Design the plate that joins a sheet gripper's neck to a robot's tool flange.

Datum is the tool flange's face. The flange is 200 mm across, with a 100 mm H7 recess, 8 mm deep. On a 160 mm circle it has twelve places, 30° apart: eleven M12 threads, and a 12 mm locating pin in the twelfth. The pin stands 14 mm out; its free end is 11.96 mm across and relieved toward the flange's centre, so it holds only the angle. The gripper must come back to the same position after removal.

On your other side stands an aluminium tube, 114.3 mm outside with a 6 mm wall, which stays on for good. The M12 screws have 18 mm heads and go in from that side.

If the gripper jams, the robot can twist it with 1.7 kNm. Weight counts against payload. The hall has oil mist. 1,000 a year.

Since the tube is aluminium and stays on for good, the flange is 6061-T6 as well, and the two are welded.

It is a plain turned ring, 198 mm outside and 18 mm thick. A spigot of 99.96 mm enters the tool flange's recess by 6 mm, so it centres the gripper and stays 2 mm off the recess's floor. A reamed 12 mm hole for the pin fixes the angle. Eleven 13.5 mm holes take the screws.

The screw heads leave a clear circle of 142 mm, so almost 14 mm remains between them and the tube for the weld.

The tube carries the load outside 102 mm, so the middle does little work. An 80 mm bore takes out 0.3 kg. The part is turned and drilled, and painted after welding. The weld pulls the ring out of true, so the face toward the robot and the spigot are first left 1 mm full and the pin hole undersize, and all three are finished after it. They are masked from the paint: a coat of 0.06 mm would make the spigot 100.08 mm, too large for the recess.

CAD program (OpenSCAD, mm):

```openscad
// Adapter flange.

$fn = 192;

PLAY = 0.04;  // comes off every spigot and running shaft
CLEAR = 13.5;  // clearance hole for an M12 screw
FLANGE_DOWEL = 12;
FLANGE = 200;
FLANGE_CIRCLE = 160;
FLANGE_RECESS = 100;
FLANGE_HOLES = [120:30:420];
FLANGE_PIN = 90;
ADAPTER_THICK = 18;
BORE = 80;
SPIGOT = 6;
CHAMFER = 1;
eps = 1;

module adapter_profile() {
    inner = BORE / 2;
    spigot = (FLANGE_RECESS - PLAY) / 2;
    outer = (FLANGE - 2) / 2;
    polygon([
        [inner + CHAMFER, -SPIGOT],
        [spigot - CHAMFER, -SPIGOT],
        [spigot, -SPIGOT + CHAMFER],
        [spigot, 0],
        [outer - CHAMFER, 0],
        [outer, CHAMFER],
        [outer, ADAPTER_THICK - CHAMFER],
        [outer - CHAMFER, ADAPTER_THICK],
        [inner + CHAMFER, ADAPTER_THICK],
        [inner, ADAPTER_THICK - CHAMFER],
        [inner, -SPIGOT + CHAMFER]
    ]);
}

// A through hole on the bolt circle.
module flange_hole(d, angle) {
    rotate([0, 0, angle])
        translate([FLANGE_CIRCLE / 2, 0, -eps])
            cylinder(h = ADAPTER_THICK + 2 * eps, d = d);
}

difference() {
    rotate_extrude() adapter_profile();
    for (angle = FLANGE_HOLES) flange_hole(CLEAR, angle);
    flange_hole(FLANGE_DOWEL, FLANGE_PIN);
}
```
